Behind each wheel of a home robot the hollow tyre needs a seat for its inner edge, and the bearing needs shelter from pet hair. Take the tyre's middle plane as datum and measure toward the robot. The rim's barrel ends at 26 mm, 53.2 mm across. The tyre's inner wall, near 30 mm, has a hole of 83 mm. A fixed tube 21.6 mm across passes through the middle, and the fixed wall of the wheel recess, which leans a little, stands at 32.5 mm or more. Four screw heads stand out of that wall to 30.5 mm, all within 21.5 mm of the axle's centre line. The wheel turns at 70 rpm, and a hard set-down puts about 42 N on this edge of the tyre. Two go into each robot, so 20,000 a year.

One dish can do both jobs. I mould it in ABS, 1.8 mm thick, which glues well to rim and tyre. A collar 5 mm long slips over the barrel's end and gives the glue its length. From there a cone runs out to a rim of 82.9 mm, where a lip 3 mm wide fills the tyre's hole and carries its edge. Inward, a flat disc closes the barrel down to a 24 mm hole. That leaves 1.2 mm round the fixed tube: narrow enough to hold back most hair, wide enough never to rub. The innermost face is at 30.3 mm, at least 2.2 mm clear of the recess wall. The flat disc lies less deep, at 27.85 mm, and clears the screw heads by more than 2.6 mm. The shape is fully round and draws in a plain two-plate mould.

The model, in FreeCAD:

```python
"""Rim back. A dish on the barrel's inner end: it carries the tyre's inner bead and keeps hair from the bearing.
z = 0 is the tyre's middle plane and z points away from the robot, so distances toward the robot are negative here."""

import math

import FreeCAD as App
import Part
from FreeCAD import Vector

ROOT = 0.6
TYRE_HALF = 31
RING_Z = 28
RING_T = 2
BARREL_R = (27.4, 26.6)
BACK_R = 41.5
BEARING_BOSS = 21

end, edge, bore, hub, wall = RING_T - RING_Z - 0.05, 0.7 - TYRE_HALF, BARREL_R[1] + 0.05, BEARING_BOSS / 2 + 1.5, 1.8


def corner(before, at, after, radius):
    """Start, middle and end of the arc that rounds the corner at a point."""
    a = (before - at).normalize()
    b = (after - at).normalize()
    half = a.getAngle(b) / 2
    reach = radius / math.tan(half)
    middle = (a + b).normalize() * (radius / math.sin(half) - radius)
    return at + a * reach, at + middle, at + b * reach


points = [Vector(r, 0, z) for r, z in (
    (hub, end), (bore, end), (bore + 0.07, end + 4.5), (bore + 0.5, end + 5), (bore + wall - 0.1, end + 5), (bore + wall, end), (BACK_R - wall - 0.1, edge + wall),
    (BACK_R - wall, edge + 3), (BACK_R - 0.5, edge + 3), (BACK_R - 0.05, edge + 2.5), (BACK_R - 0.05, edge), (BACK_R - wall - 0.1, edge), (bore + wall, end - wall), (hub, end - wall))]
fillets = {5: wall / 2, 1: ROOT, 6: ROOT}  # by point; the barrel's chamfer clears the inner one

section = []
last = points[0]
for i in range(1, len(points)):
    if i in fillets:
        start, middle, stop = corner(points[i - 1], points[i], points[i + 1], fillets[i])
        section.append(Part.LineSegment(last, start).toShape())
        section.append(Part.Arc(start, middle, stop).toShape())
        last = stop
    else:
        section.append(Part.LineSegment(last, points[i]).toShape())
        last = points[i]
section.append(Part.LineSegment(last, points[0]).toShape())

result = Part.Face(Part.Wire(section)).revolve(Vector(0, 0, 0), Vector(0, 0, 1), 360)
Part.show(result)
```
